This housing joins the fixed gear ring and the output bearing of a robot's shoulder and keeps their grease in. Heights are from the ring's seat, plus toward the base plate.

- Gear ring: Ø85 × 10, twelve M4 on Ø75, ten of them through the plate. The plate's face is at +8. The ring must be clamped between plate and housing, with an 85 × 1.5 O-ring round it.
- A flexing cup, Ø63.1, turns inside down to −21.8.
- Shaft seal 60 × 70 × 7, from −23 to −30.
- Bearing: Ø80 outside, 13 wide, from −31 to −44. A Ø98 plate with twelve M3 on Ø88 clamps it.
- At −19: a Ø6 zeroing pin from the side, 8 deep, and 30° from it an M5 grease outlet.
- The link's Ø101 well turns round the housing.
- Tilting load 225 N m.
- Yearly need: 600.

Ring, seal and bearing must share one axis, and all their seats are round. The housing is therefore turned from 6061 tube. The second end is held in jaws bored to the first, which keeps the two ends in line.

- **Outside:** Ø98, which leaves 1.5 mm to the turning well.
- **Bores:** Ø85 for the ring, Ø66 round the flexing cup, Ø70 for the seal, Ø80 for the bearing.
- **Clamping:** the rim stops at +7.9, 0.1 short of the plate, so the screws squeeze the ring and not the rim. At the other end the housing is 0.2 shorter than the bearing, so the clamp plate bears on the bearing's ring.
- **O-ring:** an open rebate 2 wide at the rim. It lies outside the screws, so both faces of the gear ring also get flange sealant; without it, grease would creep out along the ten screws through the plate.
- **Threads:** M4, 11 deep. The ten screws that take the tilt leave out two opposite places. With r = 0.0375 m, the squares of their distances sum to 4 r² along the line of these gaps and to 6 r² across it. The worst screw, next to a gap, sees 225 / 0.0375 × √((0.866 / 4)² + (0.5 / 6)²) = 1.4 kN.
- **Side holes:** the pin's hole and the outlet are made in a jig.

The part in CadQuery (millimetres):

```python
"""J1 housing."""

import math
import cadquery as cq

LEAD_IN = 0.5
PITCH = {3: 0.5, 4: 0.7, 5: 0.8}
MASTER_D, MASTER_DEPTH = 6, 8  # holes for the pin that sets an axis to zero
THREAD_DEPTH = {3: 10, 4: 11}  # blind threads
PLUG_THREAD = 8  # of the M5 grease plugs
PLAIN_BEARING = dict(od=80, b=13)  # crossed roller bearing, its outer ring clamped
J1 = dict(od=85, w=10, pcd=75, bearing=PLAIN_BEARING, bearing_z=-31, rim_gap=0.1, master_z=-19, outlet=(-120, -19))
SPLINE_SCREWS = 12
SPLINE_PILOT = 2
RETAINER_PCD = 88
RETAINER_N = 12
RETAINER_GAP = 0.2
HOUSING_D = 98
J1_HOUSING_BORE = 66
LIP_SEAL_OD, LIP_SEAL_W, LIP_SEAL_GAP = 70, 7, 1  # runs on the hub, so far from the bearing
ORING_SEAT = 1.15


def ring(pcd, count, start=0):
    """Places on a bolt circle."""
    return [(pcd / 2 * math.cos(a), pcd / 2 * math.sin(a)) for a in (math.radians(start + 360 * k / count) for k in range(count))]


RETAINER_HOLES = ring(RETAINER_PCD, RETAINER_N, 15)


def half_section(*corners):
    """Half section of a round piece from (radius, z) corners; a third number chamfers that corner."""
    points = []
    for i, (r, z, *size) in enumerate(corners):
        if not size:
            points.append((r, z))
            continue
        for near in (corners[i - 1], corners[(i + 1) % len(corners)]):
            t = size[0] / math.dist((r, z), near[:2])
            points.append((r + t * (near[0] - r), z + t * (near[1] - z)))
    return cq.Workplane("XZ").polyline(points).close()


def blind(d, depth, runout=4):
    """A blind hole from z = 0 downward: the thread, then so many pitches of the tap drill, and its point."""
    core, end = d - PITCH[d], depth + runout * PITCH[d]
    section = half_section((0, 0), (d / 2, 0), (d / 2, -depth), (core / 2, -depth), (core / 2, -end), (0, -end - core / 2 * math.tan(math.radians(20))))
    return section.revolve(360, (0, 0, 0), (0, 1, 0))


def radial(angle, z, r):
    """A place on a round face, with z pointing outward."""
    c, s = math.cos(math.radians(angle)), math.sin(math.radians(angle))
    return cq.Workplane(cq.Plane(origin=(r * c, r * s, z), xDir=(0, 0, -1), normal=(c, s, 0)))


def housing_section(j, low, *middle):
    """An O-ring lies in an open rebate round the circular spline. At J1 the rim stays clear of the plate, so that the spline is clamped."""
    top, r, seat = j["w"] - SPLINE_PILOT, HOUSING_D / 2, j["bearing_z"]
    rim, spline_r, bearing_r = top - j["rim_gap"], j["od"] / 2, j["bearing"]["od"] / 2
    return half_section((r, rim, LEAD_IN), (spline_r + 2, rim), (spline_r + 2, top - ORING_SEAT), (spline_r, top - ORING_SEAT, 0.3), *middle, (LIP_SEAL_OD / 2, seat, LEAD_IN),
                        (bearing_r, seat), (bearing_r, low, 0.3), (r, low, LEAD_IN))


J1_HOUSING_END = J1["bearing_z"] - J1["bearing"]["b"] + RETAINER_GAP
J1_MASTER = cq.Workplane("XZ", origin=(0, -HOUSING_D / 2, J1["master_z"]))
J1_OUTLET = radial(*J1["outlet"], HOUSING_D / 2)
OUTLET_L = (HOUSING_D - J1_HOUSING_BORE) / 2 + 2

shoulder = J1["bearing_z"] + LIP_SEAL_GAP + LIP_SEAL_W
housing = housing_section(
    J1, J1_HOUSING_END, (J1["od"] / 2, 0), (J1_HOUSING_BORE / 2, 0), (J1_HOUSING_BORE / 2, shoulder), (LIP_SEAL_OD / 2, shoulder)
).revolve(360, (0, 0, 0), (0, 1, 0))

spline_thread = blind(4, THREAD_DEPTH[4]).val()
housing = housing.cut(cq.Workplane("XY").pushPoints(ring(J1["pcd"], SPLINE_SCREWS)).eachpoint(spline_thread, True))

retainer_thread = blind(3, THREAD_DEPTH[3]).rotate((0, 0, 0), (1, 0, 0), 180).val()
housing = housing.cut(cq.Workplane("XY", origin=(0, 0, J1_HOUSING_END)).pushPoints(RETAINER_HOLES).eachpoint(retainer_thread, True))

housing = housing.copyWorkplane(J1_MASTER).hole(MASTER_D, MASTER_DEPTH)
housing = housing.copyWorkplane(J1_OUTLET).cboreHole(5 - PITCH[5], 5, PLUG_THREAD, OUTLET_L)

result = housing
```
